On a weight rack, each safety arm is a level box tube, 50 mm wide and 75 mm tall with a 3 mm wall, welded to the front of an upright steel plate. The plate is 8 mm thick (yield 235 MPa), bent back along one side, and runs on 95 mm below the tube. Its lower end presses on the rack's post through a pad.

Your piece stiffens the corner under the tube. Datum: where the tube's underside meets the plate's front face. There is a weld bead in that corner. The tube is 500 mm long and the lifter's legs are near its outer half, so keep that half slim.

A barbell puts 1,670 N on the tube's tip, and the arm must take twice that. The plate's lower end then pushes back with 4.7 kN at the rated load, 90 mm below datum. Two per rack, 2,000 a year, indoors.

The plate is the weak member here, not the tube. Its lower end is stiffened along one side only, and the post pushes on its middle. A rib on the centre line takes that push straight to the tube.

The rib is 92 mm high, which leaves 3 mm of plate below it for the weld. Along the tube it runs 285 mm. At that point the bending from the tip has fallen to 215/500 of its value at the plate, and the long slope leads the force gradually into the thin wall. It is only 5 mm high there, so the outer part of the arm stays slim.

5 mm S235 is enough, as the force runs in the rib's own plane. The inner corner is clipped by 8 mm to pass over the bead, and both tips are 5 mm blunt for welding. It is laser-cut and MIG-welded.

The part in OpenSCAD (millimetres):

```openscad
// Arm gusset. The origin is the brief's datum; x runs out along the tube and y down the plate.

$fn = 96;

plate = 5;
rib_tip = 5;     // blunt tips of a rib
rib_clip = 8;    // its clipped corner clears the weld bead
arm_gusset_l = 285;
arm_gusset_h = 92;
length = arm_gusset_l;
height = arm_gusset_h;
thickness = plate;
clip = rib_clip;

linear_extrude(height = thickness, center = true)
    polygon([
        [clip, 0],
        [length, 0],
        [length, rib_tip],
        [rib_tip, height],
        [0, height],
        [0, clip]
    ]);
```
